- Joins one landing leg to the flat underside of a drone's hub.
- Datum: that underside; x outward from the aircraft's centre, y from the leg's axis.
- The leg is a 20 mm tube whose axis meets the underside at x = 111. It leans 20°, foot outward, and ends 11.7 mm short of the underside, measured along itself.
- The leg has a 6 mm cross hole, 19 mm from its end, in the plane of the lean. A spring pin 26 mm long goes through it, and the leg is bonded in.
- The hub offers M4 threads at (84, 0), (100, 23) and (100, -23).
- A hard landing pushes 320 N up the leg and bends it at the socket with about 19 N·m, in the plane of the lean.
- Grass, gravel, rain, 0 to 40 °C.
- 1,200 a year.

A leaning tube has to end on a flat face, with bending as the main load. The socket is a sleeve on a slanted flange, moulded in PA6-GF30. It takes 33 mm of leg, so 19 N·m acts as a couple of about 0.9 kN over two thirds of that depth. The sleeve is 27 mm across at its mouth, which leaves about 3 mm of wall round the tube. A ledge stops the leg's end. The bore's draft leaves 0.05 mm round the leg at the ledge and 0.4 mm at the mouth, which the adhesive has to fill, or the leg rocks.

The flange is 4 mm thick. It spans x = 74 to 130 and about 31.5 mm to each side, so it surrounds all three screws and reaches beyond the leg on the outer side, where it can bear on the hub.

The mould opens along the leg, which lets the bore and the sleeve draw cleanly. The screw holes then lie 20° off the draw and the pin's hole across it, so these are drilled afterwards in a jig.

CAD program (FreeCAD, mm):

```python
"""Leg socket. The leg enters along +z at z = 0; the flange lies flat under the hub."""

import math
import FreeCAD as App
import Part
from FreeCAD import Vector

ARM_Z = 528  # arm axes above the floor
DRAFT = 1
CORE_DRAFT = 0.6  # the bore and the outside of the sleeve
CLEAR = {2.5: 2.9, 3: 3.4, 4: 4.5, 5: 5.5}  # ISO 273 clearance holes
HUB_DOWN = 36
SKID_X = 285
SKID_Z = 14
LEG_D = 20
SPLAY = 20
LEG_TOP = 497
SOCKET_PIN = 478
SOCKET_MOUTH = 464
TEE_SEAT = 13
LEG_PIN = (6, 0.75, 2 * TEE_SEAT)  # ISO 13337: diameter, wall, length; it ends just inside the sleeve's surface
SOCKET_D, SOCKET_FLANGE_T = 27, 4
SOCKET_SCREWS = ((100, -23), (100, 23), (84, 0))  # x from the hub's centre, y from the leg


def tan(degrees):
    return math.tan(math.radians(degrees))


def pos(x, y, z):
    return App.Placement(Vector(x, y, z), App.Rotation())


def pin(d, z0, z1, angle=DRAFT):
    """A boss or core pin: d across at z0, widening toward z1 by its draft."""
    return Part.makeCone(d / 2, d / 2 + (z1 - z0) * tan(angle), z1 - z0, Vector(0, 0, z0))


def socket_profile(d, floor, mouth):
    """Half section, as (along, radius), of a drafted socket for a bonded tube, with its lead-in."""
    way = math.copysign(1, mouth - floor)
    r = d / 2 + 0.05
    wide = r + abs(mouth - floor) * tan(CORE_DRAFT)
    return [(floor, r), (mouth - way * 0.6, wide), (mouth, wide + 0.5)]


def rounded(points, radius, inset=0):
    """A convex, counterclockwise polygon with rounded corners, drawn in by the inset."""
    points = [Vector(x, y, 0) for x, y in points]
    r = radius - inset
    arcs = []
    for i, p in enumerate(points):
        before = (p - points[i - 1]).normalize()
        after = (points[(i + 1) % len(points)] - p).normalize()
        n1 = Vector(before.y, -before.x, 0)
        n2 = Vector(after.y, -after.x, 0)
        centre = p - (n1 + n2) * (radius / (1 + n1.dot(n2)))
        middle = (n1 + n2).normalize()
        arcs.append((centre + n1 * r, centre + middle * r, centre + n2 * r))
    edges = []
    for i, (start, middle, end) in enumerate(arcs):
        edges.append(Part.Arc(start, middle, end).toShape())
        edges.append(Part.LineSegment(end, arcs[(i + 1) % len(arcs)][0]).toShape())
    return Part.Wire(edges)


LEG_FRAME = App.Placement(Vector(SKID_X, 0, SKID_Z), App.Rotation(Vector(0, 1, 0), -SPLAY))  # z runs up the right legs, x looks outward
HUB_UNDERSIDE = (LEG_FRAME * pos(0, 0, SOCKET_MOUTH)).inverse() * pos(0, 0, ARM_Z - HUB_DOWN)  # seen from a leg socket
drilled = True

top = HUB_UNDERSIDE.toMatrix()
socket = pin(SOCKET_D, 0, 60, CORE_DRAFT)
socket = socket.cut(Part.makeBox(100, 100, 50, Vector(60, -50, 0)).transformed(top))

flange = ((74, -8), (95, -32), (112, -29), (130, -12), (130, 12), (112, 29), (95, 32), (74, 8))
below = (pos(0, 0, -SOCKET_FLANGE_T / math.cos(math.radians(SPLAY))) * HUB_UNDERSIDE).toMatrix()
plate = Part.makeLoft([rounded(flange, 6).transformed(top), rounded(flange, 6, 0.2).transformed(below)], True, True)
socket = socket.fuse(plate).removeSplitter()

depth = LEG_TOP - SOCKET_MOUTH
section = [(0, depth), *[(r, z) for z, r in socket_profile(LEG_D, depth, 0)], (0, 0), (0, depth)]
bore = Part.Face(Part.makePolygon([Vector(x, 0, z) for x, z in section]))
socket = socket.cut(bore.revolve(Vector(0, 0, 0), Vector(0, 0, 1), 360))
socket = socket.cut(pin(LEG_D - 2, depth - 1, 60, 4))

if drilled:
    for x, y in SOCKET_SCREWS:
        socket = socket.cut(Part.makeCylinder(CLEAR[4] / 2, 12, Vector(x, y, -6)).transformed(top))
    socket = socket.cut(Part.makeCylinder(LEG_PIN[0] / 2, 40, Vector(-20, 0, SOCKET_PIN - SOCKET_MOUTH), Vector(1, 0, 0)))

result = socket.removeSplitter()
Part.show(result)
```
